Batteries leave our fighting robot through its floor, each in a tray. Your part is the tray's bottom, which also closes the opening.

Take the middle of the opening as datum, on the underside of the floor sheet. The opening is 108 mm across by 188.6 mm fore and aft. M5 threads in the frame are reached through the floor at ±67.5 mm across and ±60 mm fore and aft. A box of 2 mm aluminium sheet, 104 by 188 mm outside, will be welded on top. It takes sideways blows against the edges of the opening.

The bottom carries the weight: 5.5 kg with the battery in, at 10 g downwards, or 540 N. The ground is 27 mm below, with debris on it. Changing a battery should take a minute or two. Two trays a year.

Because a sheet box is welded to it, I choose 5052-H32, which welds well, laser-cut 3 mm thick. Laser cutting suits two pieces, and tumbling takes off the burrs before hands and straps meet them.

The body is 116 by 200 mm and laps the floor by 4 mm at the sides and nearly 6 mm at the ends, enough to keep debris out. The screws lie further out, so four ears, 25 mm wide with round ends, reach them. A full rectangle that wide would only add weight.

Each ear carries 135 N at 9.5 mm from the body: 1.3 N m over 37.5 mm³, or 34 MPa. The sheet bears that easily. Four 5.5 mm holes pass the M5 screws, and with those out the whole tray drops. Sheet and button heads together take about 6 mm of the ground clearance and leave 21.

The model, in CadQuery:

```python
"""Battery tray. The tray's bottom, which is a hatch under the floor.

Drawn from the middle of its lower face, with z up; the floor's underside, the brief's datum, is at z = 3.
"""

import cadquery as cq

TUBE = 25
LONG_RAIL_X = 70
DRIVE_RAIL_X = 205
BAY_X = (LONG_RAIL_X + DRIVE_RAIL_X) / 2
PACK = (98, 182)
TRAY_T, TRAY_LAP, TRAY_SCREW_Y, TRAY_PLAY = 3, 6, 60, 1
TRAY_WALL_T = 2
TRAY = tuple(size + 2 * (TRAY_WALL_T + TRAY_PLAY) for size in PACK)  # over its walls
CLEAR = {3: 3.4, 4: 4.5, 5: 5.5, 6: 6.6, 8: 9, 10: 11, 12: 13, 16: 17.5}
SIDES = (1, -1)


def corners(x, y):
    return [(i * x, j * y) for i in SIDES for j in SIDES]


screws = corners(DRIVE_RAIL_X - BAY_X, TRAY_SCREW_Y)
lugs = (
    cq.Workplane("XY")
    .pushPoints([(0, j * TRAY_SCREW_Y) for j in SIDES])
    .slot2D(DRIVE_RAIL_X - LONG_RAIL_X + TUBE, TUBE)
    .extrude(TRAY_T)
)
result = (
    cq.Workplane("XY")
    .box(TRAY[0] + 2 * TRAY_LAP, TRAY[1] + 2 * TRAY_LAP, TRAY_T, centered=(True, True, False))
    .edges("|Z")
    .fillet(TRAY_LAP)
    .union(lugs)
    .faces(">Z")
    .workplane(origin=(0, 0, TRAY_T))
    .pushPoints(screws)
    .hole(CLEAR[5])
)
```
